- Hangs from a crane and holds the four devices that tell it where it is along the aisle.
- Datum: floor level, and the arm's rear face; the strips that it reads lie in front.
- Hung from: a steel beam whose underside is 363 up; the arm's top end is welded to it.
- Code reader: 60 high, 40 wide, behind the arm. It looks forward through a 20 window at a tape 148 up and 70 ahead, and has two M4 threads 44 apart in height.
- Toothed strip 30 ahead: teeth from 64 to 88 up at 40 pitch. Two M12 x 1 inductive switches, 42 long, must give speed and also direction from it.
- At the aisle's ends the strip rises to 118; a third such switch must see only that part.
- Switch faces stand 4 off the strip.
- Load: its own devices, under 0.3 kg, at crane ramps of 0.4 m/s².
- One per crane, 100 a year.

Position matters here, not strength, so one flat plate holds all four devices and no joint can shift between them. It is S235, 8 thick, laser-cut, then drilled and tapped. Eight millimetres give the M12 x 1 switches eight turns of thread, in which each is screwed forward to its 4 mm gap and locked with a nut.

The stem is 40 wide and hangs from 363 down to a crossbar 80 wide and 30 high. The crossbar carries the two tooth switches at 76 up, the middle of the teeth. They stand 50 apart, or 1.25 pitches. The odd quarter makes one switch lead the other, and which one leads tells the direction.

The end switch sits at 104, above the teeth and within the raised part. The reader looks through a 24 hole at 148, 2 clear all round its window, with its two screws above and below.

The part in CadQuery (millimetres):

```python
"""Sensor arm."""

import cadquery as cq

BOTH = (-1, 1)
CLEAR = {4: 4.5, 5: 5.5, 6: 6.6, 8: 9, 10: 11, 12: 13.5, 16: 17.5, 20: 22}
FLAG_PITCH = 40
FLAG_TEETH = (64, 88)
TAPE_Z = 148
BOTTOM_BEAM = (250, 250, 8)
BOTTOM_BEAM_Z = 230
BEAM_TOP = BOTTOM_BEAM_Z + BOTTOM_BEAM[1] / 2
WHEEL_COVER_T = 8
ARM_END = BEAM_TOP + WHEEL_COVER_T
SENSOR_ARM = (40, 8)
READER_SCREWS = 44
READER_WINDOW = 24
ZONE_SWITCH_SPAN, ZONE_SWITCH_Z, END_SWITCH_Z = 1.25 * FLAG_PITCH, sum(FLAG_TEETH) / 2, 104  # the odd quarter of a pitch tells the way


def make_sensor_arm():
    """Hangs under the crane's beam; the code reader looks through it, and the zone switches, which read the teeth, and the end switch screw into it. Its x runs up from the floor, its z forward from the rear face"""
    width, t = SENSOR_ARM
    foot = cq.Workplane("XY", origin=(ZONE_SWITCH_Z, 0, 0)).box(30, ZONE_SWITCH_SPAN + 30, t, centered=(True, True, False))
    return (
        cq.Workplane("XY", origin=(ZONE_SWITCH_Z, 0, 0))
        .box(ARM_END - ZONE_SWITCH_Z, width, t, centered=(False, True, False))
        .union(foot)
        .faces(">Z")
        .workplane(origin=(0, 0, 0))
        .pushPoints([(END_SWITCH_Z, 0), *[(ZONE_SWITCH_Z, s * ZONE_SWITCH_SPAN / 2) for s in BOTH]])
        .hole(12)
        .pushPoints([(TAPE_Z, 0)])
        .hole(READER_WINDOW)
        .pushPoints([(TAPE_Z + s * READER_SCREWS / 2, 0) for s in BOTH])
        .hole(CLEAR[4])
    )


result = make_sensor_arm()
```
